A miniature drone motor hangs with its propeller below and its bearings above, and this shaft joins them. Heights are from the lower bearing's bottom face, up positive.

- Bearings at 0 to 2 and 4.3 to 6.3 mm: bores 1.5 mm, 0 to -0.008; inner rings 2.2 mm outside. The shaft must enter without force on the balls.
- Above them sit a 0.2 mm washer and a 0.3 mm E-clip, DIN 6799 size 1.2. End play 0.1 to 0.2 mm. Nothing may rise above 8 mm.
- An aluminium rotor cap, bore 2.00 to 2.01 mm, is pressed on from -1.4 to -0.3 mm.
- A plastic propeller hub, bore 1.47 mm, grips from -4.3 to -2.7 mm.
- Torque 1.9 mN m, thrust 0.25 N upward, up to 65,250 rpm.
- Owners press propellers on and off many times.
- Yearly need: 400,000.

Propellers come and go on the bare shaft, so it must be hard: 420 stainless, hardened and ground. The thick middle is upset from wire, which saves turning the whole length down from larger bar. Shoulder and clip groove are then turned.

The propeller's seat is 1.5 mm. Above the shoulder the journal is only 1.49 mm, +0.002 to -0.003, which gives 0 to 0.013 mm of play in the bearings and lets the shaft slide in by hand.

The cap sits on a 2.02 mm collar with a tapered entry and stops against a 2.6 mm shoulder. The last 0.1 mm of that shoulder is reduced to 2.2 mm, so it touches only the bearing's inner ring and carries the thrust there.

The groove is 1.2 mm across and 0.5 mm wide. Its upper flank stands at 6.95 mm, which leaves 0.15 mm over bearing, washer and clip. The top ends at 7.6 mm.

CAD program (CadQuery, mm):

```python
"""Motor shaft, propeller end down. The lower bearing's bottom face, from which the brief counts heights, lies at z = 14.7 (TUBE_Z)."""

import cadquery as cq

SEAT_Z = 21
SHAFT_D, SHAFT_Z, SHAFT_TOP = 1.5, 10.4, 22.3
JOURNAL_D = 1.49  # above its shoulder the shaft slides through both bearings, whose bores are to ISO 492, class normal
COLLAR_D, COLLAR_PRESS = 2, 0.02  # a seat for the bell at the smallest reamer's size
SHOULDER_D, SHOULDER_RELIEF = 2.6, 0.1  # the bell's stop, which touches only the bearing's inner ring
CLIP_T = 0.3
SHIM_T = 0.2
GROOVE_D, END_PLAY = 1.2, 0.15  # the groove of DIN 6799; its upper flank sets the rotor's play
GROOVE_W = 0.5  # as wide as the narrowest blade
RACE_D = 2.2
TUBE_Z = 14.7
BELL_Z = 13.3
CAP_T = 1.1


def turned(*profile):
    """A round piece about z from its half section: radius, height."""
    return cq.Workplane("XZ").polyline(profile).close().revolve(360, (0, 0), (0, 1))


r, collar, shoulder, groove, web = SHAFT_D / 2, (COLLAR_D + COLLAR_PRESS) / 2, SHOULDER_D / 2, GROOVE_D / 2, BELL_Z + CAP_T
journal, flank = JOURNAL_D / 2, SEAT_Z + SHIM_T + CLIP_T + END_PLAY

result = turned(
    (0, SHAFT_Z), (r - 0.15, SHAFT_Z), (r, SHAFT_Z + 0.15), (r, BELL_Z),
    (collar - 0.1, BELL_Z), (collar, BELL_Z + 0.25), (collar, web), (shoulder, web),
    (shoulder, TUBE_Z - SHOULDER_RELIEF), (RACE_D / 2, TUBE_Z - SHOULDER_RELIEF), (RACE_D / 2, TUBE_Z), (journal, TUBE_Z),
    (journal, flank - GROOVE_W), (groove, flank - GROOVE_W), (groove, flank), (journal, flank),
    (journal, SHAFT_TOP - 0.15), (journal - 0.15, SHAFT_TOP), (0, SHAFT_TOP),
)
```
